A piston with two rods reaches the front of its air cylinder at 500 mm/s, carrying 0.74 J. This soft stop rides on the rods, against the piston's flat hub, and lands on a fixed guide. Hub and guide both have flat faces 37.1 mm across. The rods are 12.66 mm thick and stand 10.92 mm either side of the common axis; the guide's holes for them open to 14.3 mm. With the stop untouched, hub and guide are 5 mm apart at full stroke, and it may be squeezed by 1.4 mm. Air then presses with 1.4 kN, at most 3.5 kN. It must hold itself on the rods and keep within the 42.9 mm bore around it, in oily air from -23 to 74 °C. Production is 1,200 a year.

The gap sets the thickness at 5 mm, and nothing else needs a third dimension, so I cut it from 90 Shore A nitrile sheet on a steel-rule die. Nitrile stands the oil.

A disc of 37.1 mm covers the whole flat of hub and guide, which spreads the load over as much rubber as they allow. The rod holes are 12.1 mm, about 0.6 mm under the rods, so the disc grips them and travels with the piston.

Closed holes would leave a rim of only 1.6 mm outside each hole, which could tear. I open each hole to the edge instead, with a mouth 10.2 mm wide. That is narrower than the rod, so the disc stays clipped on. The mouths' corners are rounded to 1 mm. The give in a real landing is still to be tested.

The model, in CadQuery:

```python
"""Small rod bumper."""

import cadquery as cq

IN = 25.4
LEAD_IN = 0.5
BUMPER_T = 5.0  # their sheet
BUMPER_GRIP = 0.6  # on diameter: on the rods, and in the cap's recess
BUMPER_NOTCH = 0.8
BUMPER_R = 1.0
rod_d, rod_pitch = IN / 2, 0.86 * IN
bush_tail_d = 1.5 * IN
hub_d = bush_tail_d

d, mouth = hub_d - 2 * LEAD_IN, BUMPER_NOTCH * rod_d
result = (
    cq.Workplane("XY")
    .circle(d / 2)
    .extrude(BUMPER_T)
    .pushPoints([(0, rod_pitch / 2), (0, -rod_pitch / 2)])
    .circle((rod_d - BUMPER_GRIP) / 2)
    .cutThruAll()
    .pushPoints([(0, (rod_pitch + d) / 2), (0, -(rod_pitch + d) / 2)])
    .rect(mouth, d)
    .cutThruAll()
    .edges("|Z")
    .filter(lambda e: abs(abs(e.Center().x) - mouth / 2) < 0.01)
    .fillet(BUMPER_R)
)
```
